- Separates a mast's lift drive from the clean electrics behind it, inside a painted steel cabinet. Paint mist reaches the drive's side.
- Datum: inner face of the cabinet's front; depth x inwards, y from the robot's centreline, z from the drive shaft's height.
- The front has an opening from y −111 to 257 and z −64 to 64. The drive enters through it with the complete mast.
- Gearbox and motor: y 97 to 250 up to x 57, then y 157 to 250 up to x 230; z ±47. The motor's plug faces −y.
- Far bearing: out to y −107, up to x 58.
- One 12 mm motor cable must leave for the electrics through a bought grommet for a 24 mm hole.
- Separate flat plates close the space above and below.
- Cables behind begin at x 249; a door frame stands at y 271.
- 100 a year.

The space needs two sides and a back, so one strip of sheet is folded into a U and welded to the cabinet's front. That leaves just two bends and no seam at the back corners. It is 3 mm DC01, laser-cut and press-braked, like ordinary cabinet work.

The inner faces line up with the opening at y −111 and 257. The drive therefore meets no ledge on its way in, and keeps 7 mm beside the gearbox and 4 mm beside the far bearing. The back's inner face is at x 233, 3 mm behind the motor, and its outer face at 236 stays clear of the cables.

The strip is 128 mm high, as high as the opening, so the closing plates lie flat on its edges.

With only 3 mm behind the motor, a cable cannot turn there. The 24 mm hole is therefore at y 110, beside the motor and on its plug's side.

The part in build123d (millimetres):

```python
"""Niche wall, drawn in the robot's coordinates: the brief's datum lies at x = -56, y = 0, z = 1480."""

import math
from build123d import *

CABINET_X = (-58, 372)
SKIN_T = 2
PANEL_T = 3
NICHE_BACK, NICHE_Y, NICHE_H, NICHE_LEAD_Y = 180, (-114, 260), 134, 110  # the lift drive lies in a closed niche
GROMMET_HOLE = 24
LIFT_Z = 1480
SIDES = (-1, 1)
CUT = Mode.SUBTRACT
NICHE_X, NICHE_Z = (CABINET_X[0] + SKIN_T, NICHE_BACK), (LIFT_Z - NICHE_H / 2 + PANEL_T, LIFT_Z + NICHE_H / 2 - PANEL_T)
WAYS = {"+x": (1, 0, 0), "-x": (-1, 0, 0), "+y": (0, 1, 0), "-y": (0, -1, 0), "+z": (0, 0, 1), "-z": (0, 0, -1)}


def around(centre, size):
    return (centre - size / 2, centre + size / 2)


def face_of(edges):
    face = Face(Wire(edges))
    return face if face.normal_at().Z > 0 else -face


def outline(points):
    """A polygon; a third number rounds that corner."""
    corners, ends, edges = [Vector(*p[:2]) for p in points], [], []
    for k, corner in enumerate(corners):
        r = points[k][2] if len(points[k]) > 2 else 0
        back, on = (corners[k - 1] - corner).normalized(), (corners[(k + 1) % len(corners)] - corner).normalized()
        half = math.radians(back.get_angle(on)) / 2
        leg = r / math.tan(half) if r else 0
        ends.append((corner + back * leg, r and corner + (back + on).normalized() * (r / math.sin(half) - r), corner + on * leg))
    for k, (start, crown, end) in enumerate(ends):
        if (start - ends[k - 1][2]).length > 1e-6:
            edges.append(Edge.make_line(ends[k - 1][2], start))
        if crown:
            edges.append(Edge.make_three_point_arc(start, crown, end))
    return face_of(edges)


def circle(d, at=(0, 0)):
    return face_of([Edge.make_circle(d / 2, Plane((*at, 0)))])


def folded(points, t, r):
    """The section of a sheet, t thick, whose middle follows the points; its bends have the inside radius r."""
    path = [Vector(*p) for p in points]
    ways = [(b - a).normalized() for a, b in zip(path, path[1:])]
    flanks = []
    for side in SIDES:
        flank = []
        for point, before, after in zip(path, [ways[0], *ways], [*ways, ways[-1]]):
            bisector, bend = (before + after).normalized(), before.cross(after).Z
            corner = point + Vector(-bisector.Y, bisector.X) * (side * t / 2 / bisector.dot(after))
            flank.append((corner.X, corner.Y, 0 if abs(bend) < 1e-9 else r if bend * side > 0 else r + t))
        flanks.append(flank)
    return outline(flanks[0] + flanks[1][::-1])


def pad(axis, span, *sketches, mode=Mode.ADD):
    """Extrudes sketches over a span along an axis."""
    start, end = sorted(span)
    plane = {"x": Plane.YZ.offset(start), "y": Plane.XZ.offset(-start), "z": Plane.XY.offset(start)}[axis]
    extrude([plane * sketch for sketch in sketches], amount=end - start, dir=WAYS["+" + axis], mode=mode)


def pocket(axis, span, *sketches):
    pad(axis, span, *sketches, mode=CUT)


back, (left, right) = NICHE_BACK - PANEL_T / 2, (NICHE_Y[0] + PANEL_T / 2, NICHE_Y[1] - PANEL_T / 2)
with BuildPart() as part:
    pad("z", NICHE_Z, folded([(NICHE_X[0], left), (back, left), (back, right), (NICHE_X[0], right)], PANEL_T, PANEL_T))
    pocket("x", around(back, PANEL_T), circle(GROMMET_HOLE, (NICHE_LEAD_Y, LIFT_Z)))

result = part.part
```
